A drive link in a palletizing robot has an eye at each end, and this part closes the side of the eye where the pivot's 50 mm sleeve comes out. Measured from the eye's face, the outer ring of a 32008 bearing lies 6 mm down in a 68 mm bore, and a fork prong stands 16 mm above. A 0.5 mm shim goes under the part, which must hold the bearing ring against up to 7 kN of side thrust and carry a 50 x 62 x 5 lip seal. The eye is 110 mm across and has four M6 threads on a 92 mm circle; 600 parts a year, for dusty plants.

Three jobs meet here: press on the bearing, hold the seal and let the sleeve turn freely. All the working surfaces are round, so the part is turned from C45, drilled and painted.

Its spigot is 67.94 mm across and 6.5 mm long: 6 mm down to the bearing plus the shim. Between the chamfers the thrust spreads over a ring from 63.6 to 66 mm, about 244 mm², at some 29 MPa.

The flange is 108 mm across and 12 mm thick. With the shim it reaches 12.5 mm above the eye and leaves 3.5 mm to the prong. That is why the screw heads are sunk in 7 mm counterbores. A 62 mm bore takes the seal and stops at a 3 mm lip, whose 52 mm hole clears the sleeve by 1 mm all round.

The part in CadQuery (millimetres):

```python
"""Eye ring. z = 0 is the flange's underside, which lies on the shim, 0.5 above the eye's face; z points down into the eye, away from the prong."""

import cadquery as cq

PLAY = 0.06
M6_CLEARANCE, M6_HEAD = 6.6, 11
EYE_R = 55
EYE_HALF = 27
PIN_D = 50
COVER_T = 12
EYE_PCD = 92
EYE_BEARING, EYE_SEAL, EYE_SHOULDER = (40, 68, 19, 14.5), (50, 62, 5), 10  # 32008: bore, outside, width, outer ring
SHIM = 0.5  # under the flange of each cover, whose spigot presses on a cup; picked from 0.3 to 0.7, and a thinner one raises the preload
CHAMFER = 0.8

EYE_SPIGOT = 2 * EYE_HALF - EYE_SHOULDER - 2 * EYE_BEARING[2]

flange_r = EYE_R - 1
spigot_r = (EYE_BEARING[1] - PLAY) / 2
seal_r = EYE_SEAL[1] / 2
bore_r = PIN_D / 2 + 1
top = EYE_SPIGOT + SHIM
c = CHAMFER

# The profile of a turned piece, as (radius, z). Outer corners get a lead-in.
EYE_RING = [
    (bore_r + c, -COVER_T),
    (flange_r - c, -COVER_T),
    (flange_r, -COVER_T + c),
    (flange_r, -c),
    (flange_r - c, 0),
    (spigot_r, 0),
    (spigot_r, top - c),
    (spigot_r - c, top),
    (seal_r + c, top),
    (seal_r, top - c),
    (seal_r, -9),
    (bore_r + c, -9),
    (bore_r, -9 - c),
    (bore_r, -COVER_T + c),
]

piece = cq.Workplane("XZ").polyline(EYE_RING).close().revolve(360, (0, 0, 0), (0, 1, 0))

# Screw holes, sunk from the flange's outer face
outer_face = cq.Plane(origin=(0, 0, -COVER_T), xDir=(1, 0, 0), normal=(0, 0, -1))
piece = (
    piece.copyWorkplane(cq.Workplane(outer_face))
    .polarArray(EYE_PCD / 2, 75, 360, 4)
    .cboreHole(M6_CLEARANCE, M6_HEAD, 7, COVER_T + 1)
)

result = piece
```
